- A short length of a drone's port wing, y = 263 to 306 mm from the centreline. It holds the inboard half of a rotor arm.
- Datum: leading edge and chord plane; x forward, z up.
- Both ends meet glued wing sections, NACA 3412: chord 241 mm, twist 0.63° inboard; 239 mm, 0.57° outboard.
- Through it along y: 10 mm tubes at (x, z) = (-60, 5.5) and (-153, 4.4), and an 8 mm tube at (-31, 3.8).
- Arm: 16 mm tube along x in the outboard joint plane, z = -10, from x = -130 forward. Vertical M3 bolts cross it at x = -11 and -44. The outboard neighbour holds its other half in a fairing from x = 12 to -172, down to z = -28.
- The bolt at x = -44 also clamps a landing leg's brace up against the pod, at z = -27: a pad 12 mm wide, from x = -50 to -32.
- Load: 32 N, upward at x = 170. Half enters through this part's side of the arm; the other half comes back across the outboard joint, as the wing's tip is free.
- Wiring passes outboard, and a 9 mm bundle leaves forward beside the arm.
- A push-in stud, 3 mm shank, 6 mm head, marks the balance under the front 10 mm tube (x = -60) at y = 273.
- 30 a year; lightest wins.

The arm tries to twist the wing, so material goes round the arm and almost nowhere else. The wing's skin is 0.5 mm, the pod's 0.9 mm. Webs of 0.5 mm join upper and lower skin at the tubes, whose bores have 0.3 mm of play.

Half a pod grows from the wing. It stays solid below the arm, with a 3 mm front wall and bosses for the two bolts. A 1.5 mm rib closes it in the joint plane and gives the outboard section a broad face for glue. The inboard end stays open for hands and cables, so its skin thickens to 1.5 mm at the edge for the glue.

Cables pass outboard through a 68 x 12 mm slot in the rib. The motor's bundle goes through 11 mm windows in two webs and a 9.5 mm outlet in the pod's front.

It is printed in PLA, standing on the rib. The arm's bore lies flat in that position, so its flanks rise at 45°. No mould could be paid for by 30 pieces a year.

CAD program (CadQuery, mm):

```python
"""Left inner wing."""

import math
import cadquery as cq

SKIN = 0.5
RIB, MAIN_RIB = 0.9, 1.5
FLANGE = 2.1
SLIP = 0.3  # play of a tube or rod in a printed bore
M3_CLEAR = 3.4
M3_HEAD = 6.4
M3_NUT_POCKET = 5.8
ROOT_CHORD, TAPER, INCIDENCE = 255, 3, 1
THICKNESS, CAMBER = 0.12, 0.03
TRAILING_EDGE = 2 * SKIN  # two beads thick
ROOT_Y = 80
ARM_Y = 306
TIP_Y = 712
INNER_Y = 263
RIM, RIM_LENGTH = 1.5, 3  # the skin thickens so at that joint, for the glue
POD_ROWS = [(12, 14, -24, 14, -4, 2.4), (-8, 21, -27, 16, 0, 2), (-45, 30, -28, 16, 4, 1.8), (-90, 30, -26, 13, 4, 1.8), (-132, 24, -22, 10, 3, 1.8), (-172, 7, -3, 6, 2, 2)]  # x, half width, bottom, top, widest line, fullness
POD_GABLE = [(12, 13, -4), (-8, 20, 0), (-25, 30, 2), (-45, 36, 4), (-90, 35, 4), (-132, 25, 3), (-172, 6, 2)]  # x, y, z of the ridge that roofs its room
SPAR_D, SPARS = 10, [(-60, 5.5), (-153, 4.4)]  # x, z
SUPPORT_D, SUPPORT = 8, (-31, 3.8)
STUD_Y, STUD_HEAD, STUD_SHANK, STUD_SEAT = 273, 6, (3, 5), 0.3  # a red stud marks the balance point, under the front spar
WEB_XS = (SPARS[0][0], SPARS[1][0], SUPPORT[0], -184)
WIRE_WAY = (-106, 6, 68, 15)  # x, z, length and height of the slot in each rib
WIRE_SILL = 3
WEB_WINDOW, POD_OUTLET = (ARM_Y - 15, -7), (ARM_Y - 6.5, 5.5)  # y, z of the way to the motor
WEB_WINDOW_D, POD_OUTLET_D = 11, 9.5
TUBE_D = 16
ARM_Z, ARM_LENGTH, ARM_END = -10, 230, 100
KEEL_Z = -2.7  # from the arm's axis; the pod is solid below this
SOCKET_BOLT, BRACE_BOLT = (-11, -13.8, 20.5), (-44, -17, 24)  # x, seat under the pod, seat of the nut; both seats from the arm's axis


def sin(degrees):
    return math.sin(math.radians(degrees))


def cos(degrees):
    return math.cos(math.radians(degrees))


def tan(degrees):
    return math.tan(math.radians(degrees))


def slope(rise, run):
    return math.degrees(math.atan(rise / run))


def block(xs, ys, zs):
    """A box between two values on each axis."""
    return cq.Workplane(origin=(xs[0], ys[0], zs[0])).box(xs[1] - xs[0], ys[1] - ys[0], zs[1] - zs[0], centered=False)


def spanwise(at, y0, y1, d):
    return cq.Workplane("XZ", origin=(at[0], y0, at[1])).circle(d / 2).extrude(y0 - y1)


def printed_bore(plane, length, d):
    """A bore whose flanks rise at 45 degrees to a short flat, so that it prints on its side"""
    r = d / 2
    half = [(-r - 0.1, 0.4 * r), (-0.7 * r, 0.71 * r), (0.7 * r, 0.71 * r), (r + 0.1, 0.4 * r)]
    outline = half + [(u, -v) for u, v in reversed(half)]
    flanks = cq.Workplane(plane).polyline(outline).close().extrude(length)
    return cq.Workplane(plane).circle(r).extrude(length).union(flanks)


def lying_bore(x0, x1, y, z, d):
    return printed_bore(cq.Plane((x0, y, z), (0, 1, 0), (1, 0, 0)), x1 - x0, d)


def bolt_plane(x, z):
    return cq.Plane((x, ARM_Y, ARM_Z + z), (0, 1, 0), (0, 0, 1))


def naca(u, chord, thickness, camber):
    """Height of the mean line and half thickness of a four-digit section, at the fraction u of its chord."""
    half = 5 * thickness * chord * (0.2969 * u**0.5 - 0.126 * u - 0.3516 * u**2 + 0.2843 * u**3 - 0.1036 * u**4) + u * TRAILING_EDGE / 2
    return camber * chord * (1 - ((u - 0.4) / (0.4 if u < 0.4 else 0.6)) ** 2), half


def foil(place, chord, thickness, camber=0, wall=0):
    """A section with its leading edge at the place and its chord along -x; with wall, the room inside it."""
    reach, steps = 1, 10
    while wall and naca(reach, chord, thickness, camber)[1] < wall + TRAILING_EDGE / 2:
        reach -= 0.001

    def point(a):
        mean, half = naca(reach * a * a, chord, thickness, camber)
        return cq.Vector(-reach * a * a * chord, 0, mean + (half if a < 0 else -half))

    points = []
    for k in range(-steps, steps + 1):
        way = (point(k / steps + 1e-4) - point(k / steps - 1e-4)).normalized()
        points.append(point(k / steps) + cq.Vector(way.z, 0, -way.x) * wall)
    skin = cq.Edge.makeSpline(points, parameters=list(range(len(points))))
    return cq.Wire.assembleEdges([skin, cq.Edge.makeLine(points[-1], points[0])]).moved(place)


def wing_chord(y):
    return ROOT_CHORD - abs(y) * tan(TAPER)


def wing_twist(y):
    return INCIDENCE * (1 - abs(y) / TIP_Y)


def wing_section(y, wall=0):
    return foil(cq.Location((0, y, 0), (0, 1, 0), -wing_twist(y)), wing_chord(y), THICKNESS, CAMBER, wall)


def wing_body(rows):
    return cq.Workplane(obj=cq.Solid.makeLoft([wing_section(*row) for row in rows], True))


def underside(x, y):
    """The place on the wing's lower skin, with z into the wing."""
    def height(x, y):
        mean, half = naca(-x / wing_chord(y), wing_chord(y), THICKNESS, CAMBER)
        return mean - half + x * tan(wing_twist(y))

    roll = slope(height(x, y + 20) - height(x, y - 20), 40)
    pitch = slope(height(x - 20, y) - height(x + 20, y), 40)
    return cq.Location((x, y, height(x, y)), (1, 0, 0), roll) * cq.Location((0, 0, 0), (0, 1, 0), pitch)


def oval_point(angle, x, half, low, high, mid, fullness):
    """A point of a body's section, at that angle from its top."""
    across, up = (math.copysign(abs(v) ** (2 / fullness), v) for v in (sin(angle), cos(angle)))
    return cq.Vector(x, half * across, mid + up * (high - mid if up > 0 else mid - low))


def oval(row):
    points = [oval_point(a, *row) for a in range(0, 360, 30)]
    return cq.Wire.assembleEdges([cq.Edge.makeSpline(points, periodic=True, parameters=list(range(len(points) + 1)))])


def oval_body(rows, wall=0):
    """A smooth body through rows; with wall, the room inside it."""
    sections = []
    for k, row in enumerate(rows):
        a, b = rows[max(k - 1, 0)], rows[min(k + 1, len(rows) - 1)]
        side, below, above = (wall * math.hypot(1, (b[i] - a[i]) / (b[0] - a[0])) for i in (1, 2, 3))
        sections.append(oval((row[0], row[1] - side, row[2] + below, row[3] - above, *row[4:])))
    return cq.Workplane(obj=cq.Solid.makeLoft(sections))


def pod_body(wall=0):
    body = oval_body(POD_ROWS, wall)
    if wall:
        gable = [cq.Wire.makePolygon([cq.Vector(x, y, z), cq.Vector(x, 0, z + 0.9 * y), cq.Vector(x, -y, z), cq.Vector(x, 0, z - 0.9 * y)], close=True) for x, y, z in POD_GABLE]
        body = body.intersect(cq.Workplane(obj=cq.Solid.makeLoft(gable, True)))
    return body.translate((0, ARM_Y, 0))


def make_room():
    """The hollow between the skins, the webs and the ribs."""
    start = INNER_Y - 2
    skins = [(INNER_Y - 1, RIM), (INNER_Y + 1, RIM), (INNER_Y + RIM_LENGTH, SKIN), (ARM_Y + 40, SKIN)]
    room = wing_body(skins).union(pod_body(RIB))
    room = room.intersect(block((-ROOT_CHORD - 1, 50), (start, ARM_Y - MAIN_RIB), (-50, 50)))

    # webs from skin to skin, with the sleeves of the spars and the support tube
    for x in WEB_XS:
        room = room.cut(block((x - SKIN / 2, x + SKIN / 2), (start, ARM_Y), (-40, 40)))
    for at, d in ((SPARS[0], SPAR_D), (SPARS[1], SPAR_D), (SUPPORT, SUPPORT_D)):
        room = room.cut(spanwise(at, start, ARM_Y, d + SLIP + 2 * SKIN))

    # boss of the balance stud
    boss_top = SPARS[0][1] - SPAR_D / 2 - 2
    room = room.cut(cq.Workplane(origin=(SPARS[0][0], STUD_Y, boss_top)).polygon(4, 2 * STUD_HEAD).extrude(-40))

    # what stays solid in the pod: its front wall, its keel, the arm's sleeve and the two bolt bosses
    front, rear = POD_ROWS[0][0], ARM_END - ARM_LENGTH - 2
    room = (
        room.cut(block((front - 3, front + 1), (ARM_Y - 40, ARM_Y + 40), (-40, 40)))
        .cut(block((rear, front), (ARM_Y - 30, ARM_Y + 30), (ARM_Z - 30, ARM_Z + KEEL_Z)))
        .cut(cq.Workplane("YZ", origin=(rear, ARM_Y, ARM_Z)).circle((TUBE_D + SLIP + 2 * FLANGE) / 2).extrude(front - rear))
    )
    for x, *_ in (SOCKET_BOLT, BRACE_BOLT):
        room = room.cut(cq.Workplane(origin=(x, ARM_Y, -40)).circle(5).extrude(80))
    return room


def make_left_inner_wing():
    """From the inner joint to the middle of the pod."""
    wing = wing_body([(ROOT_Y, 0), (ARM_Y + 40, 0)]).union(pod_body())
    wing = wing.intersect(block((-ROOT_CHORD - 1, 50), (INNER_Y, ARM_Y), (-50, 50)))
    wing = wing.cut(make_room())

    # spars, support tube and arm
    for at, d in ((SPARS[0], SPAR_D), (SPARS[1], SPAR_D), (SUPPORT, SUPPORT_D)):
        wing = wing.cut(spanwise(at, INNER_Y - 2, ARM_Y + 2, d + SLIP))
    wing = wing.cut(lying_bore(ARM_END - ARM_LENGTH, ARM_END, ARM_Y, ARM_Z, TUBE_D + SLIP))

    # seat of the leg's brace
    x, seat, _ = BRACE_BOLT
    wing = wing.cut(block((x - 7, ARM_END), (ARM_Y - 7, ARM_Y + 7), (ARM_Z + seat - 5, ARM_Z + seat)))

    # M3 bolts: counterbore, shank and the pocket that keeps the nut from turning
    for x, head, nut in (SOCKET_BOLT, BRACE_BOLT):
        wing = (
            wing.cut(printed_bore(bolt_plane(x, head), -60, M3_HEAD))
            .cut(printed_bore(bolt_plane(x, head), nut - head, M3_CLEAR))
            .cut(cq.Workplane(bolt_plane(x, nut)).polygon(6, M3_NUT_POCKET / cos(30)).extrude(60))
        )

    # balance stud
    stud = cq.Plane(underside(SPARS[0][0], STUD_Y) * cq.Location((0, 0, STUD_SEAT)))
    wing = wing.cut(cq.Workplane(stud).circle((STUD_HEAD + SLIP) / 2).extrude(-2))
    wing = wing.cut(cq.Workplane(stud).circle((STUD_SHANK[0] + 0.2) / 2).extrude(STUD_SHANK[1] + 1))

    # cable ways
    x, z, length, height = WIRE_WAY
    rib_y = ARM_Y - MAIN_RIB - 0.5
    wing = wing.cut(cq.Workplane("XZ", origin=(x, rib_y, z + WIRE_SILL / 2)).slot2D(length, height - WIRE_SILL).extrude(rib_y - ARM_Y - 1))
    y, z = WEB_WINDOW
    for x in (SUPPORT[0], SPARS[0][0]):
        doorway = lying_bore(x - 1, x + 1, y, z, WEB_WINDOW_D)
        wing = wing.cut(doorway.union(block((x - 1, x + 1), (y, y + WEB_WINDOW_D / 2 + 0.1), (ARM_Z + KEEL_Z, z))))
    y, z = POD_OUTLET
    edge = -POD_OUTLET_D / 2 - 0.1
    funnel = cq.Workplane("YZ", origin=(-5, y, z)).polyline([(edge, 0), (edge, -3.3), (-2.2, -6), (-1, -6), (-1, 0)]).close().extrude(13)
    return wing.cut(lying_bore(-5, 14, y, z, POD_OUTLET_D).union(funnel))


result = make_left_inner_wing()
```
